- Holds a smoke outlet pipe square on the rear panel of a laser cutter, and can be taken off from outside for cleaning.
- Datum: the pipe's axis, on the panel's outer face.
- Pipe: 150 mm outside, 1 mm steel wall, 45 mm long, welded to this part end-on.
- Rear panel: 1.5 mm steel with a 142 mm hole on the axis.
- Four M4 threads in the panel at x = ±92, z = ±62 mm.
- A flexible duct is clamped round the pipe. Allow 50 N sideways at the pipe's free end.
- Carries warm smoke with sticky dust.
- 300 a year.

This is a flat plate, laser-cut from 2 mm DC01 so that it welds readily to the thin pipe. Its bore is 144 mm. The pipe's 148 mm inside then leaves a 2 mm ledge within the wall, and the whole end of the pipe stands on metal. The bore is still wider than the hole in the panel, so the flange adds no step that faces the flow.

The outline is 210 x 166 mm with 8 mm corners. It leaves 13 mm from the screws' centres to the nearest edge and 8 mm of plate above and below the pipe.

The screws lie 111 mm from the axis, 36 mm outside the pipe, so a key passes the duct and its clamp. A pull of 50 N at 45 mm, taken across the 124 mm between upper and lower screws, loads each with 9 N. Clearance holes of 4.5 mm suit the M4 threads.

CAD program (CadQuery, mm):

```python
"""Spigot flange, drawn lying flat: the panel's outer face is z = 0, the pipe stands on z = 2, and the brief's z runs along y."""

import cadquery as cq

T2 = 2
SPIGOT_D = 150
SPIGOT_HOLES = [(x, z) for x in (-92, 92) for z in (-62, 62)]
CLEAR = {3: 3.4, 4: 4.5, 5: 5.5, 6: 6.6, 8: 9, 10: 11, 12: 12.5, 16: 17.5}


def make_spigot_flange():
    panel = cq.Workplane("XY").rect(210, 166).extrude(T2).edges("|Z").fillet(8)
    cuts = (
        cq.Workplane("XY")
        .circle(SPIGOT_D / 2 - 3)
        .extrude(T2)
        .pushPoints(SPIGOT_HOLES)
        .circle(CLEAR[4] / 2)
        .extrude(T2)
    )
    return panel.cut(cuts)


result = make_spigot_flange()
```
